- Still core of a self-rolling pet ball. It holds the drive and carries one of the wheel's two bearings. 200,000 a year.
- Datum: ball centre, Z along the axle, Y up, mm.
- Motor: 12 across, 10 over its flats, axis at y −7, z −7.6 to 12.4, plus a rear bearing 3.5 across and 0.8 high. A foam washer behind the can needs 0.7.
- Gear pin: 1.5 across at (7.95, −6.07), z −15 to −3. Its gear ends at z −8.45 and takes jolts up to 47 N; a cover holds the pin's far end.
- Board: 32 wide, y 1.6 to 2.4, up to z 12.85, with its end corners cut off by 2.4. Cell above it: 22 wide, y 4 to 9, may swell 0.3.
- Connector, 3.8 x 2.1, leaves along Z at y 0.55.
- Bearing: bore 10.15, z 14.7 to 17. A light ring is clocked and screwed on at z 17.4, with screws at (0, ±3.3).
- Cover closes at z −9.5, with screws at (±15.7, −1.7) driven from +Z into its bosses, which are 3.6 across and reach in to z −5.
- The turning wheel leaves radius 21 at its seam, a sphere of radius 22 beyond about z ±7, and z 14.6 near its ribs.

Everything in the brief lies along Z, so the piece is a cup that opens at z −9.5 and draws off along the axle. It is injection moulded in ABS, 36 mm across with 1.2 mm walls, which leaves about 3 mm to the wheel at its seam and 1.1 mm at the closed end's chamfered edge.

- **Bearing:** the closed end carries a hollow 10 mm trunnion, with 0.15 mm play in the bore. Its shoulder at z 14.5 leaves 0.2 mm of end float.
- **Connector:** it passes through the trunnion, between the two screw pilots. Two dogs on the end clock the light ring.
- **Motor:** an unbroken U-shaped cradle holds the can, with 0.05 mm clearance at the closed end and more toward the mouth for draft. The floor at z 13.1 squeezes the washer to 0.7 mm.
- **Gear pin:** a post grips it over about 5 mm in a 1.48 mm bore, right behind the gear, so the overhang is short.
- **Cell:** a flat roof lies at y 9.7 at the mouth and slopes inward with the draft. It leaves at least 0.32 mm over the cell, just enough for the swelling.
- **Cover screws:** they sit in flutes cored from the closed end. The flutes' inner walls also carry the board.

The part in FreeCAD (millimetres):

```python
"""Core housing. A cup with the motor's cradle, the gear pin's post, slots for the board and a pocket for the cell."""

import math
import FreeCAD as App
import Part
from FreeCAD import Vector

draft = 1
rib_draft = 0.6
wall = 1.2
rib = 1.0
lead_in = 0.3
play = 0.05
wheel_d = 50
fast_module = 0.4
slow_module = 0.5
pinion_teeth = 9
large_teeth = 31
small_teeth = 9
ring_teeth = 49
large_w = 2
small_w = 2.75
gear_step = 0.25
gear_float = 0.2
gear_pin_d = 1.5  # ISO 8745, grooved over the half that lies in the housing
gear_pin_len = 12
gear_pin_tight = 0.02
gear_pin_sunk = 0.3  # under the top of the bridge, the cover's part that holds the pin's far end, so that a pin 0.25 too long stays inside it
motor_d = 12
motor_flats = 10
motor_rear_d = 3.5
motor_rear_h = 0.8
motor_rear_room = 0.3
motor_y = -7
motor_pad_gap = 0.7
core_d = 36
core_end_z = 14.2
core_end_wall = 1.1
core_chamfer = 3
core_mouth_z = -9.5
thrust_d = 19
thrust_z = 14.5
trunnion_d = 10
trunnion_z = 17.4
dog_w = 3.4
dog_gap = 6.7
passage_play = 0.15
nest_h = 1.6
trunnion_screw_y = 3.3
cradle_z = -4
pin_boss_d = 3.6
pin_boss_core_d = 2
bridge_z = 15.3
core_screw_r = 15.7
core_screw_y = -1.7
core_screw_z = -5
core_screw_floor = 1.4
screw_flute_r = 2.15
screw_pilot = 1.35
screw_clear = 1.9
boss_d = 3.6
cell_size = (22, 5, 20)
cell_swell = 0.3
pad_t = 1.6
board_t = 0.8
main_w = 32
main_y = 1.6
slot_lip = 1.2
stack_pitch = 1.27
stack_t = 2.1
button_ways = 3
light_floor = 1.1
wheel_r = wheel_d / 2
core_r = core_d / 2
core_in_r = core_r - wall
core_floor_z = core_end_z - core_end_wall
cover_z = wall - core_mouth_z
motor_centres = fast_module * (pinion_teeth + large_teeth) / 2
ring_centres = slow_module * (ring_teeth - small_teeth) / 2
gear_y = (ring_centres ** 2 + motor_y ** 2 - motor_centres ** 2) / (2 * motor_y)
gear_x = math.sqrt(ring_centres ** 2 - gear_y ** 2)
gear_z = gear_step - cover_z - small_w
pin_boss_z = gear_z + small_w + large_w + gear_float
gear_pin_end_z = bridge_z - gear_pin_sunk
gear_pin_top_z = gear_pin_len - gear_pin_end_z
stack_y = main_y - stack_t / 2
cell_y = main_y + board_t + pad_t
roof_y = cell_y + cell_size[1] + cell_swell + 0.4
core_screws = [(s * core_screw_r, core_screw_y) for s in (1, -1)]
trunnion_screws = [(0, s * trunnion_screw_y) for s in (1, -1)]
UP = Vector(0, 0, 1)


def lean(height, angle=draft):
    """What the draft takes off over a height."""
    return height * math.tan(math.radians(angle))


def polygon_face(points):
    return Part.Face(Part.makePolygon(points + [points[0]]))


def revolved(profile):
    """A solid of revolution round Z, from points (radius, height)."""
    return polygon_face([Vector(r, 0, z) for r, z in profile]).revolve(Vector(), UP, 360)


def drafted_box(x, y, start, end, angle=draft):
    """A rectangle over the ranges x and y at height start, which narrows by the draft toward height end."""
    taken = lean(abs(end - start), angle)
    low, high = (0, taken) if start < end else (taken, 0)
    wedge = Part.makeWedge(x[0] + low, min(start, end), -y[1] + low, -y[1] + high, x[0] + high,
                           x[1] - low, max(start, end), -y[0] - low, -y[0] - high, x[1] - high)
    return wedge.rotated(Vector(), Vector(1, 0, 0), 90)


def drafted_disc(r, at, start, end, angle=draft):
    """A disc at height start, which narrows by the draft toward height end."""
    end_r = r - lean(abs(end - start), angle)
    low, high = (r, end_r) if start < end else (end_r, r)
    base = Vector(at[0], at[1], min(start, end))
    # The seam points along Y, where flats cut it away
    return Part.makeCone(low, high, abs(end - start), base, UP).rotated(base, UP, 90)


def motor_can(grown, start, end, angle):
    """The motor's section: round, with two flats."""
    flat = motor_flats / 2 + grown
    body = drafted_disc(motor_d / 2 + grown, (0, motor_y), start, end, angle)
    return body.common(drafted_box((-motor_d, motor_d), (motor_y - flat, motor_y + flat), start, end, angle))


def trunnion_profile():
    """From the core's end face over the thrust shoulder to the axis."""
    r = trunnion_d / 2
    return [(thrust_d / 2, core_end_z), (thrust_d / 2 - 0.1, thrust_z), (r, thrust_z), (r, trunnion_z - lead_in), (r - lead_in, trunnion_z), (0, trunnion_z)]


def trunnion_keys():
    """Two dogs on a trunnion's end, which clock the light ring."""
    end = trunnion_z + light_floor - 0.1
    disc = drafted_disc(trunnion_d / 2 - lead_in - play, (0, 0), trunnion_z, end)
    return [disc.common(drafted_box(x, (-dog_w / 2, dog_w / 2), trunnion_z, end))
            for x in ((dog_gap / 2, trunnion_d / 2), (-trunnion_d / 2, -dog_gap / 2))]


def trunnion_holes(ways):
    """The passage that guides the connector to its socket on the board, and the pilots of two screws. It lies off centre, so what carries the connector goes on one way only."""
    x = ways * stack_pitch / 2 + passage_play
    y = stack_t / 2 + passage_play
    passage = drafted_box((-x, x), (stack_y - y, stack_y + y), trunnion_z, core_floor_z, rib_draft)
    x, y = x + lead_in, y + lead_in
    mouth = drafted_box((-x, x), (stack_y - y, stack_y + y), trunnion_z, trunnion_z - 2 * lead_in, 45)
    # Cored holes, screw_pilot across at their middle
    pilot_r = screw_pilot / 2 + lean((trunnion_z - core_floor_z) / 2, rib_draft)
    return [passage, mouth] + [drafted_disc(pilot_r, at, trunnion_z, core_floor_z, rib_draft) for at in trunnion_screws]


def socket_nest(ways):
    """Two chamfered posts on a floor of the core, which centre a socket of the main board on its passage."""
    x, top = ways * stack_pitch / 2 + passage_play, core_floor_z - nest_h
    outline = [(x, core_floor_z), (x, top + 2 * lead_in), (x + lead_in, top), (x + rib, top), (x + rib, core_floor_z)]
    post = polygon_face([Vector(px, main_y - play, pz) for px, pz in outline]).extrude(Vector(0, -stack_t, 0))
    return [post, post.mirror(Vector(), Vector(1, 0, 0))]


def under_roof(top, end):
    """The space under the flat roof over the cell."""
    return drafted_box((-wheel_r, wheel_r), (-wheel_r, top), core_mouth_z, end)


def housing_outline():
    """The core housing's outside as a solid."""
    top_r = core_r - lean(core_end_z - core_chamfer - core_mouth_z)
    barrel = revolved([(0, core_mouth_z), (core_r, core_mouth_z), (top_r, core_end_z - core_chamfer), (top_r - core_chamfer, core_end_z)] + trunnion_profile())
    return barrel.common(under_roof(roof_y + wall, wheel_r))


def flutes(r, start, end, angle=draft):
    """Two slots, open outward, round the core's screws."""
    end_r = r - lean(abs(end - start), angle)
    x, y = core_screws[0]
    sides = polygon_face([Vector(x, y - r, start), Vector(x, y + r, start), Vector(x, y + end_r, end), Vector(x, y - end_r, end)])
    low, high = (r, end_r) if start < end else (end_r, r)
    base = Vector(x, y, min(start, end))
    half_round = Part.makeCone(low, high, abs(end - start), base, UP, 180).rotated(base, UP, 90)
    slot = sides.extrude(Vector(core_r, 0, 0)).fuse(half_round).removeSplitter()
    return [slot, slot.rotated(Vector(0, y, 0), UP, 180)]


def housing_hollows():
    """What is cored from the housing's closed end: the screws' flutes and the gear pin's post."""
    post = drafted_disc(pin_boss_core_d / 2, (gear_x, gear_y), thrust_z, gear_pin_top_z + rib, rib_draft)
    return flutes(screw_flute_r, core_end_z, core_screw_z + core_screw_floor, rib_draft) + [post]


def boss_notches():
    """Two notches in the housing's mouth, which the cover's bosses fill."""
    return flutes(boss_d / 2 + play + lean(core_screw_z - core_mouth_z), core_mouth_z, core_screw_z)


shoulder_z = core_floor_z - core_chamfer + 0.6
inner_r = core_in_r - lean(shoulder_z - core_mouth_z)
root = rib + 2 * lean(core_floor_z - cradle_z, rib_draft)

cheek_y = (motor_flats - 1.6) / 2
cheeks = drafted_disc(motor_d / 2 + play + root, (0, motor_y), core_floor_z, cradle_z, rib_draft)
cheeks = cheeks.common(drafted_box((-core_r, core_r), (motor_y - cheek_y, motor_y + cheek_y), core_floor_z, cradle_z, rib_draft))

floor_y = motor_y - motor_flats / 2 - play - root
floor = drafted_box((-motor_d / 2, motor_d / 2), (floor_y, floor_y + 2 * root), core_floor_z, cradle_z, rib_draft)

ribs = []
for s in (1, -1):
    # Upper lip of the board's slot
    x, y = s * (main_w / 2 - slot_lip + 2), main_y + board_t + play
    ribs.append(drafted_box((x - 2, x + 2), (y, y + root), core_floor_z, cradle_z, rib_draft))
    # Side of the cell's pocket
    x, y = s * (cell_size[0] / 2 + cell_swell + root / 2), cell_y + cell_size[1] / 2
    ribs.append(drafted_box((x - root / 2, x + root / 2), (y, y + cell_size[1]), core_floor_z, cradle_z, rib_draft))

pin_lean = lean(core_floor_z - pin_boss_z, rib_draft)
pin_boss = drafted_disc(pin_boss_d / 2 + pin_lean, (gear_x, gear_y), core_floor_z, pin_boss_z, rib_draft)
cradle = cheeks.multiFuse([floor, pin_boss]).removeSplitter()
cradle = cradle.cut(motor_can(play + pin_lean, pin_boss_z, core_floor_z, rib_draft))

room = revolved([(0, core_mouth_z), (core_in_r + lead_in, core_mouth_z), (core_in_r, core_mouth_z + lead_in), (inner_r, shoulder_z),
                 (inner_r - core_floor_z + shoulder_z, core_floor_z), (0, core_floor_z)])
room = room.common(under_roof(roof_y, core_floor_z))
# Walls round the screws' flutes, which also carry the board
room = room.cut(flutes(screw_flute_r + core_end_wall, core_end_z, core_screw_z, rib_draft))
room = room.cut(cradle)
room = room.cut(ribs).removeSplitter()

housing = housing_outline().cut(room)
housing = housing.cut(housing_hollows())
housing = housing.multiFuse(trunnion_keys()).removeSplitter()
housing = housing.cut(trunnion_holes(button_ways))
housing = housing.multiFuse(socket_nest(button_ways)).removeSplitter()
# Relief for the motor's rear bearing
housing = housing.cut(Part.makeCylinder(motor_rear_d / 2 + motor_rear_room, motor_rear_h + motor_rear_room - motor_pad_gap, Vector(0, motor_y, core_floor_z)))
housing = housing.cut(boss_notches())
for x, y in core_screws:
    housing = housing.cut(Part.makeCylinder(screw_clear / 2, core_screw_floor, Vector(x, y, core_screw_z)))
seat = Vector(gear_x, gear_y, pin_boss_z)
seat_r = (gear_pin_d - gear_pin_tight) / 2
housing = housing.cut(Part.makeCylinder(seat_r, gear_pin_top_z - pin_boss_z, seat))
housing = housing.cut(Part.makeCone(seat_r + lead_in, seat_r, lead_in, seat))

result = housing.removeSplitter()
Part.show(result)
```
